Background: the valves of a pneumatic robot gripper sit over an open bay in its main plate, and sliding nuts run beside the bay, so no screw can reach the plate directly below them. A shelf must carry them from one side.

What the shelf meets, from the midpoint between its two fixing screws:

- Fixing: M6 screws at (0, ±33.5), on a bar 20 mm wide and 8 mm high.
- Valve unit: base 100 x 56 mm, centred at (-99, 12.5). Its two ears are 6 mm thick and take M4 x 10 screws at x = -153 and -45, y = 12.5.
- The valve unit weighs about 0.6 kg with fittings; allow for twice its weight.
- The nuts pass 1 mm below the shelf, so it must not sag onto them.
- 100 are needed a year, for dusty indoor air.

A flat sheet does this job without a bend. I cut it by laser from 4 mm S235, 175 x 100 mm with 5 mm corners, then tap it in a jig and zinc plate it.

The thread sets the thickness. An M4 x 10 screw through a 6 mm ear has 4 mm left, which is nearly six turns in this sheet and ends flush. A 2 mm sheet would hold under three turns.

Stiffness then comes free. The valves hang 89 mm beyond the bar's edge, and 12 N there bends a section of 100 x 4 mm by 12 x 89³ / (3 x 210,000 x 533) = 0.03 mm, against the 1 mm gap.

The two fixing holes are 6.6 mm. A third M4 thread lies between the ears' threads and stays free.

CAD program (CadQuery, mm):

```python
"""Valve plate. The origin is the gripper's middle: the midpoint between the fixing screws lies at (109, -166.5), and z = 0 rests on the bar."""

import cadquery as cq

CLEAR = {3: 3.4, 4: 4.5, 5: 5.5, 6: 6.6, 8: 9, 10: 11}
OPTION_HOLES = [(x, y) for x in (-109, 109) for y in (-200, -133, 133, 200)]
SHELF_X = (-55, 120)
SHELF_Y = (-215, -115)
SHELF_T = 4
SHELF_R = 5
SHELF_SCREWS = [(x, y) for x, y in OPTION_HOLES if x > 0 > y]
MANIFOLD_AT = (10, -154)
MANIFOLD_EAR = 54
SHELF_TAPS = [(MANIFOLD_AT[0] + x, MANIFOLD_AT[1]) for x in (-MANIFOLD_EAR, -22, MANIFOLD_EAR)]


def shelf_blank():
    return (
        cq.Workplane("XY", origin=(SHELF_X[0], SHELF_Y[0], 0))
        .box(SHELF_X[1] - SHELF_X[0], SHELF_Y[1] - SHELF_Y[0], SHELF_T, centered=False)
        .edges("|Z")
        .fillet(SHELF_R)
        .faces(">Z")
        .workplane(origin=(0, 0, 0))
        .pushPoints(SHELF_SCREWS)
        .hole(CLEAR[6])
    )


plate = (
    shelf_blank()
    .faces(">Z")
    .workplane(origin=(0, 0, 0))
    .pushPoints(SHELF_TAPS)
    .hole(4)
)

result = plate
```
